A high-voltage fuse hangs straight below a switch terminal, and a conductor must join the two and carry the fuse's upper spring clip. The terminal is a round copper face, 32 mm across, looking down, with an M12 thread for a bolt whose washer is 29 mm wide. A resin skirt of 112 mm bore surrounds it and reaches 18 mm below the face. The clip's flat back stands 35 mm to the right of the terminal's axis, facing away from it, and its M8 bolt lies 72.5 mm below the face. Current is 63 A. Changing a fuse pulls the clip sideways with up to 100 N. Indoor air at 12 kV; 1800 a year.

The fuse is on the terminal's axis, so the conductor has to step aside and drop behind the clip. An L of 40 × 6 mm copper bar does this with one bend of 8 mm inside radius.

Stiffness sets the section, since 63 A is only 0.26 A/mm². The 100 N pull at the clip bends the upper leg most at its bolt hole: 100 × 69.5/(26.5 × 6²/6) = 44 MPa.

The L must fit inside the skirt. Its outer corners lie √(41² + 20²) = 46 mm from the axis, 10 mm clear of the resin. The flat of the upper leg ends 27 mm out, which leaves 12 mm beside the washer.

The bar is pierced 13.5 mm for the M12 bolt and tapped M8 for the clip, so no nut is needed behind it. Both holes lie 20 mm from their ends. The copper stays bare.

The model, in CadQuery:

```python
"""Upper fuse bar."""

import cadquery as cq

SWITCH_Z = 1440
LOWER_TERMINAL = -152
BAR_W, BAR_T, BAR_HOLE, BAR_END = 40, 6, 13.5, 20  # bar end 40, DIN 43673
BAR_BEND = 8
DROP_U = 35
FUSE_TOP = 1232
CAP_L = 33

SOCKET_Z = SWITCH_Z + LOWER_TERMINAL
DROP = DROP_U + BAR_T / 2
CLIP_Z = FUSE_TOP - CAP_L / 2

clip = CLIP_Z - SOCKET_Z

bar = (
    cq.Workplane("XZ")
    .polyline([
        (-BAR_END, 0),
        (DROP + BAR_T / 2, 0),
        (DROP + BAR_T / 2, clip - BAR_END),
        (DROP_U, clip - BAR_END),
        (DROP_U, -BAR_T),
        (-BAR_END, -BAR_T),
    ])
    .close()
    .extrude(BAR_W / 2, both=True)
)

# the bend
bar = bar.edges(cq.selectors.NearestToPointSelector((DROP_U, 0, -BAR_T))).fillet(BAR_BEND)
bar = bar.edges("|Y and >X and >Z").fillet(BAR_BEND + BAR_T)

# M12 bolt hole, then the tapped M8
bar = bar.faces(">Z").workplane(origin=(0, 0, 0)).hole(BAR_HOLE)
result = bar.faces(">X").workplane(origin=(0, 0, clip)).hole(8)
```
